In the hip of a small robot, a short shaft passes the pitch motor's torque, 0.3 N m at most, from a spur gear to a bevel pinion, and turns an angle sensor at its tail. Measured from the bottom of the pinion's bore, the pinion takes the first 7.7 mm and has a 4 mm bore with a flat 1.5 mm from the axis. The brass spur gear, bored 4 mm with a 0.3 mm lead-in on the pinion's side, sits from 7.8 to 10.9 mm. A 4 mm ball bearing follows up to 13.4, and the sensor's rotor from 14.4 to 16.9, with a 3.99 mm D bore whose flat lies 1.49 mm from the axis. The pinion runs in its own bearings. The tail bearing goes on after the gear, over the sensor's end of the shaft, and the sensor last. The yearly need is ten.

Four neighbours want three different fits on a nominal 4 mm, so the shaft is ground in steps, with the thickest in the middle.

- **0 to 7.8 mm, 3.98 mm:** it slides into the pinion with room for retaining compound. A flat along the whole step takes the torque.
- **7.8 to 10.9 mm, 4.03 mm:** the gear is pressed on. At a friction of 0.12, 0.3 N m needs only 35 MPa of pressure on the 2.8 mm that grip, so the gear needs no key.
- **10.9 to 16.8 mm, 3.99 mm:** the gear passes over it freely on its way to its seat, and later the bearing slides on by hand. A second flat, from 14.3 mm, turns the sensor.

I turn it from stainless 420, mill the flats, harden it and grind it to size. The torque makes about 24 MPa in the full round section, so the fits decide the diameter, not strength.

CAD program (CadQuery, mm):

```python
"""Layshaft."""

import cadquery as cq

LEAD = 0.3                       # lead-in of seats and shaft ends
PRESS = 0.03
SLIDE = 0.01
SLIP = 0.02
SHAFT_D, SHAFT_FLAT = 4, 1.5     # the pinion's bore, and how far its flat lies from the axis
JOURNAL_D, JOURNAL_FLAT = SHAFT_D - SLIDE, SHAFT_FLAT - SLIDE      # the tail, over which gear and bearing slide, and how far both of the shaft's flats lie from the axis
FLANGE_T = 0.6
BOSS_T = 0.3                     # a boss that bears on an inner ring only
PINION_FLOOR = 7.2
LAY_W = 2.5
POT_T = 2.5
SENSOR_BOARD_T = 0.8
SENSOR_T = SENSOR_BOARD_T + POT_T
CHEEK_T = 2
BLOCK_REAR = -14.4
LAY_FRONT = BLOCK_REAR - FLANGE_T
LAY_BACK = LAY_FRONT - LAY_W - 2 * BOSS_T


def stepped(*steps, start=0):
    """A shaft of (diameter, end) steps along z, chamfered at both ends."""
    shaft, z = cq.Workplane("XY"), start
    for d, end in steps:
        shaft = shaft.union(cq.Workplane("XY", origin=(0, 0, z)).circle(d / 2).extrude(end - z))
        z = end
    return shaft.faces("<Z or >Z").edges().chamfer(LEAD)


def flat(at, z0, z1):
    """The flat of a shaft, facing +x."""
    return cq.Workplane("XY", origin=(at, 0, z0)).box(1, 2 * SHAFT_D, z1 - z0, centered=(False, True, False))


LAY_CHEEK = -LAY_BACK + FLANGE_T + CHEEK_T - PINION_FLOOR
LAYSHAFT_STEPS = [(SHAFT_D - SLIP, -LAY_FRONT - PINION_FLOOR), (SHAFT_D + PRESS, -LAY_BACK - PINION_FLOOR), (JOURNAL_D, LAY_CHEEK + SENSOR_T)]
LAYSHAFT_FLATS = [(0, LAYSHAFT_STEPS[0][1]), (LAY_CHEEK + SENSOR_BOARD_T, LAY_CHEEK + SENSOR_T)]

shaft = stepped(*LAYSHAFT_STEPS)
for ends in LAYSHAFT_FLATS:
    shaft = shaft.cut(flat(JOURNAL_FLAT, *ends))

result = shaft
```
